- This ring clamps the cover of an oil tank onto its rim, and a single M8 bolt closes it.
- Datum: the tank's axis and the ring's middle plane.
- Below: the tank's rim is a round curl 13 mm thick, centred at a radius of 279 mm and 4.3 mm under the plane.
- Above: the cover's lip slopes down outward at 30°. Its top face is 8.4 mm above the plane at a radius of 285 mm, and its edge is at 290 mm.
- Closing must press the cover down the last 1.5 mm, against a rubber gasket. Estimated pull in the ring: 4 kN.
- Up to 0.7 bar then lifts the cover.
- The bolt lies along a tangent at a radius of 305 mm, inside a sleeve 15 mm across.
- It pulls on two lugs, 8 mm thick and 24 mm apart when closed. They are separate parts, welded to the ring beside its slit, with two feet behind each that are welded along the flanks.
- The ring has to open over the cover's edge.
- Outdoors; 1,000 a year.

One bolt can only pull along the ring, so the section has to turn that pull into a downward squeeze. I use a vee with both flanks at 30°, matching the cover's lip. Pressing the cover down 1.5 mm takes about 1.3 mm off the radius, or 8 mm off the circumference. The slit is still about 15 mm wide when closed, so the ends never meet.

Pressure lifts the cover with 0.07 × π × 279² = 17 kN. Through the flanks that puts 17 × tan 30° / π = 3.1 kN of tension in the ring, and it also tries to bend the vee open. Hence S355, 2.5 mm thick.

The nose reaches a radius of 297 mm, which leaves 0.6 mm to the bolt's sleeve. The lips are trimmed to a radius of 279 mm and 28 mm overall height.

The vee is spun over a mandrel, which must be split because both lips turn inward. The ring is then slit, the lugs and their feet are welded on, and only then is it powder coated, as welding would burn the coat.

The part in build123d (millimetres):

```python
"""Cover band."""

from math import cos, radians, sin, tan
from build123d import *

TANK_R = 275
BAND_R = 297
BAND_T = 2.5
BAND_NOSE = 5
BAND_SLOPE = 30
BAND_H = 28
BAND_LIP_R = 279
BAND_GAP = 3
NOSE_R = BAND_R - BAND_T - BAND_NOSE
ON_FLOOR = (Align.CENTER, Align.CENTER, Align.MIN)


def band_half(r):
    """Half the height inside the band's vee at a radius."""
    return BAND_NOSE / cos(radians(BAND_SLOPE)) + (NOSE_R - r) * tan(radians(BAND_SLOPE))


def outline(points, plane=Plane.XY):
    """A closed outline through (u, v) or (u, v, corner radius)."""
    corners = []
    for before, point, after in zip([points[-1], *points], points, [*points[1:], points[0]]):
        here = Vector(point[:2])
        back, on = (Vector(before[:2]) - here).normalized(), (Vector(after[:2]) - here).normalized()
        radius, half = (point[2] if len(point) > 2 else 0), radians(back.get_angle(on)) / 2
        crown = here + (back + on).normalized() * (radius / sin(half) - radius) if radius else None
        corners.append((here + back * (radius / tan(half)), crown, here + on * (radius / tan(half))))
    with BuildSketch(plane) as sketch:
        with BuildLine():
            for (start, crown, end), following in zip(corners, [*corners[1:], corners[0]]):
                if crown is not None:
                    ThreePointArc(start, crown, end)
                if (following[0] - end).length > 1e-6:
                    Line(end, following[0])
        make_face()
    return sketch.sketch


def strip(points, thick, plane=Plane.XY):
    """The section of bent sheet along a middle line through (u, v) or (u, v, middle radius); bends are one thickness inside unless given."""
    spots = [Vector(p[:2]) for p in points]
    normals = [(b - a).normalized().rotate(Axis.Z, 90) for a, b in zip(spots, spots[1:])]
    sides = {1: [], -1: []}
    for point, spot, first, second in zip(points, spots, [normals[0], *normals], [*normals, normals[-1]]):
        turn = first.cross(second).Z
        radius = point[2] if len(point) > 2 else 1.5 * thick
        for side, edge in sides.items():
            at = spot + (first + second) * (side * thick / 2 / (1 + first.dot(second)))
            edge.append((at.X, at.Y, radius - side * thick / 2 * (1 if turn > 0 else -1) if abs(turn) > 1e-9 else 0))
    return outline(sides[1] + sides[-1][::-1], plane)


def make_ring(outer, bore, high):
    """A plain ring that stands on its origin; here it trims the vee's lips."""
    with BuildPart() as ring:
        Cylinder(outer / 2, high, align=ON_FLOOR)
        Hole(bore / 2)
    return ring.part


mid = BAND_NOSE + BAND_T / 2
lip = band_half(TANK_R) + BAND_T / 2 / cos(radians(BAND_SLOPE))
section = strip([(TANK_R, -lip), (NOSE_R + mid / sin(radians(BAND_SLOPE)), 0, mid), (TANK_R, lip)], BAND_T, Plane.XZ.rotated((0, 0, BAND_GAP / 2)))
with BuildPart() as band:
    revolve(section, Axis.Z, 360 - BAND_GAP)
    add(Pos(0, 0, -BAND_H / 2) * make_ring(2 * BAND_R + 2, 2 * BAND_LIP_R, BAND_H), mode=Mode.INTERSECT)

result = band.part
```
